Design the outer body of a right-angle sensor connector: it seals the head, relieves the cable and stops the coupling nut. Zero is where the socket's axis (z, toward the plug) crosses the cable's axis.

Inside lies a potted TPU core: a 9 mm barrel from z = -3.8 to 8, and an arm of 7 x 6.6 mm reaching 15 mm along the cable. From z = 8 a nylon neck of 9.5 mm continues the barrel, with a groove of 8.5 mm diameter from z = 9.2 to 12.2 and four pockets in its floor. The PVC cable is 4.8 mm.

The nut, 14.5 mm across, has its rear at z = 14.3 and must be able to move back 0.8 mm.

Room ends 9 mm behind the cable's axis and 33 mm along it; width is 16 mm. The cable may be pulled with 50 N and bent at the exit. Coolant, -25 to +80 °C. We make 200,000 a year.

The body is TPU, shot over the finished core: it fuses to the TPU inside, should bond to the PVC jacket, and flexes with the cable.

A 13 mm barrel ends at z = 13.5, which gives the nut its 0.8 mm. It fills the neck's groove and pockets, so it is locked against pull and twist. The arm is 9.5 mm high and narrows from 12.2 to 10.4 mm. Its flats fall away at 1.5 degrees from the middle plane, where the mould splits and leaves a fine seam.

The tail tapers from 9.8 to 8 mm, carries a bead of 9.4 mm, and ends at 29.5 mm with a wall of 1 mm, so stiffness drops toward the exit. It holds 14.5 mm of bare jacket: 50 N makes 0.23 MPa on that bond.

The grip on the neck is only 5.5 mm long, so the head will lean under a sideways pull. That needs a test.

The part in build123d (millimetres):

```python
"""Elbow."""

from math import cos, radians, sin, tan
from build123d import *

NOSE_D, NOSE_CHAMFER = 8, 0.25
NOSE_L = 9  # 7.8 of it enters the plug's cup, and stays off its floor
KEY_ANGLE, KEY_W, KEY_DEPTH = 45, 1.55, 1.1  # the keyway at its root; it widens toward the face
KEY_END = 0.9  # the keyway ends above the collar, within the O-ring's seat
CARRIER_Z = 8  # rear face
NECK_D, NECK_L = 9.5, 7.5
RIB_W, GROOVE_W, GROOVE_D, GROOVE_R = 1.2, 3, 8.5, 0.25  # anchor for the elbow
SPOKE_W = 3.8  # the groove's floor is a cross, which keys the elbow against turning
COLLAR_D, COLLAR_T = 10.8, 1.2
RING_SEAT_D, RING_SEAT_W = 7.6, 1.6  # the groove that keeps the O-ring
WALL_T, BARRIER_L, BARRIER_H = 0.8, 7.6, 1  # the chambers' walls rise from the rear face, for 4 of creepage
CROSS_L, CROSS_W = 5, 0.6
CROSS_DEPTH, DRAFT = 0.8, 0.5
SLOPE = tan(radians(DRAFT))
COLLAR_Z = CARRIER_Z + NECK_L
SEAL_Z = COLLAR_Z + COLLAR_T
FACE_Z = SEAL_Z + NOSE_L
FLANGE_T = 1.2
END_FLOAT = 0.8
NUT_Z = COLLAR_Z - FLANGE_T
BARREL_D, BARREL_BACK, BARREL_R = 13, 5.7, 1.5
SHOULDER_Z = NUT_Z - END_FLOAT
ARM_L, ARM_W, ARM_END_W, ARM_BEVEL = 14, 12.2, 10.4, 1.2
ARM_H, CROWN = 9.5, tan(radians(1.5))  # the flats fall away from the seam
TAIL_D, TAIL_NECK_D, TAIL_END_D, TAIL_END = 9.8, 8, 6.8, 29.5
BEAD_AT, BEAD_D, BEAD_W = 27, 9.4, 1.8
FLAT_L, SEAM_W, SEAM_H = 16, 0.3, 0.1
PRE_D, PRE_BACK, PRE_R = 9, 3.8, 1.5
PRE_L, PRE_W, PRE_H, PRE_ARM_R = 15, 7, 6.6, 2.2
CABLE_D = 4.8
UP = (Align.CENTER, Align.CENTER, Align.MIN)


def polar(r, angle, z=0):
    return Vector(r * cos(radians(angle)), r * sin(radians(angle)), z)


def cross(length, width):
    """Two bars that part the four contacts."""
    with BuildSketch() as bars:
        for turn in (0, 90):
            Rectangle(length, width, rotation=KEY_ANGLE + turn)
    return bars.sketch


def carrier_body():
    """The carrier without its contact chambers."""
    with BuildPart() as body:
        with BuildSketch(Plane.XY.offset(SEAL_Z + KEY_END)):
            Circle(NOSE_D / 2 + NOSE_L / 2 * SLOPE)
            with Locations(polar(NOSE_D / 2 + KEY_DEPTH, KEY_ANGLE)):
                SlotOverall(4 * KEY_DEPTH, KEY_W, rotation=KEY_ANGLE, mode=Mode.SUBTRACT)
        extrude(amount=NOSE_L - KEY_END, taper=DRAFT)
        chamfer(body.faces().sort_by(Axis.Z)[-1].edges().sort_by(SortBy.LENGTH)[-1], NOSE_CHAMFER)
        with Locations((0, 0, SEAL_Z)):
            Cylinder(NOSE_D / 2, KEY_END, align=UP)
        with BuildSketch(Plane.XY.offset(SEAL_Z)):  # O-ring groove
            Circle(NOSE_D)
            Circle(RING_SEAT_D / 2, mode=Mode.SUBTRACT)
        extrude(amount=RING_SEAT_W, mode=Mode.SUBTRACT)
        with Locations((0, 0, COLLAR_Z)):
            Cylinder(COLLAR_D / 2, COLLAR_T, align=UP)
        fillet(body.edges().filter_by_position(Axis.Z, SEAL_Z - GROOVE_R, SEAL_Z + GROOVE_R).sort_by(SortBy.RADIUS)[0], GROOVE_R)
        with Locations((0, 0, CARRIER_Z)):
            Cylinder(NECK_D / 2, NECK_L, align=UP)
        with BuildSketch(Plane.XY.offset(CARRIER_Z + RIB_W)):
            Circle(NECK_D)
            Circle(GROOVE_D / 2, mode=Mode.SUBTRACT)
        extrude(amount=GROOVE_W, mode=Mode.SUBTRACT)
        fillet(body.edges(Select.LAST).filter_by(GeomType.CIRCLE).group_by(SortBy.RADIUS)[0], GROOVE_R)
        with BuildSketch(Plane.XY.offset(CARRIER_Z + RIB_W)):  # key pockets between the contacts
            with GridLocations(NECK_D + SPOKE_W, NECK_D + SPOKE_W, 2, 2):
                RectangleRounded(NECK_D, NECK_D, 2 * GROOVE_R)
        extrude(amount=GROOVE_W, mode=Mode.SUBTRACT)
        extrude(Plane.XY.offset(CARRIER_Z) * cross(BARRIER_L, WALL_T), -BARRIER_H)  # creepage barrier
        extrude(Plane.XY.offset(FACE_Z) * cross(CROSS_L, CROSS_W), -CROSS_DEPTH, taper=2 * DRAFT, mode=Mode.SUBTRACT)  # creepage grooves
    return body.part


def premould_body():
    with BuildPart() as body:
        with Locations((0, 0, -PRE_BACK)):
            Cylinder(PRE_D / 2, PRE_BACK + CARRIER_Z, align=UP)
        fillet(body.edges().sort_by(Axis.Z)[0], PRE_R)
        with BuildSketch(Plane.YZ):
            RectangleRounded(PRE_W, PRE_H, PRE_ARM_R)
        extrude(amount=-PRE_L)
    return body.part


def arm_section(width):
    y, z = width / 2, (ARM_H - width * CROWN) / 2
    with BuildSketch() as section:
        Polygon((0, -ARM_H / 2), (y, -z), (y, z), (0, ARM_H / 2), (-y, z), (-y, -z))
        chamfer([v for v in section.vertices() if abs(v.X) > ARM_BEVEL], ARM_BEVEL)
    return section.sketch


def elbow_body():
    with BuildPart() as body:
        with BuildSketch():  # strain relief with its bead
            with BuildLine():
                near, far = (BEAD_W / 2 - BEAD_AT, TAIL_NECK_D / 2), (-BEAD_W / 2 - BEAD_AT, TAIL_NECK_D / 2)
                Polyline(far, (-TAIL_END, TAIL_END_D / 2), (-TAIL_END, 0), (-ARM_L, 0), (-ARM_L, TAIL_D / 2), near)
                ThreePointArc(near, (-BEAD_AT, BEAD_D / 2), far)
            make_face()
        revolve(axis=Axis.X)
        extrude(Plane.YZ * arm_section(ARM_W), -TAIL_END, dir=(1, 0, 0), mode=Mode.INTERSECT)  # the flats run out on the cone
        loft([Plane.YZ * arm_section(ARM_W), Plane.YZ.offset(-ARM_L) * arm_section(ARM_END_W)])
        with BuildSketch(Plane.XZ) as barrel:
            r = BARREL_D / 2
            Polygon((0, -BARREL_BACK), (r, r * CROWN - BARREL_BACK), (r, SHOULDER_Z), (0, SHOULDER_Z), align=None)
            fillet(barrel.vertices().group_by(Axis.X)[-1].sort_by(Axis.Y)[0], BARREL_R)
        revolve(axis=Axis.Z)
        with BuildSketch(Plane.XZ):  # mould seam
            high, low = ARM_H / 2 + SEAM_H, TAIL_NECK_D / 2 + SEAM_H
            Polygon((0, high), (-FLAT_L, high), (-BEAD_AT, low), (-BEAD_AT, -low), (-FLAT_L, -high), (0, -high), align=None)
        extrude(amount=SEAM_W / 2, both=True)
    return body.part


with BuildPart() as elbow:
    add(elbow_body())
    add([premould_body(), carrier_body()], mode=Mode.SUBTRACT)
    with BuildSketch(Plane.YZ):
        Circle(CABLE_D / 2)
    extrude(amount=-TAIL_END, mode=Mode.SUBTRACT)

result = elbow.part
```
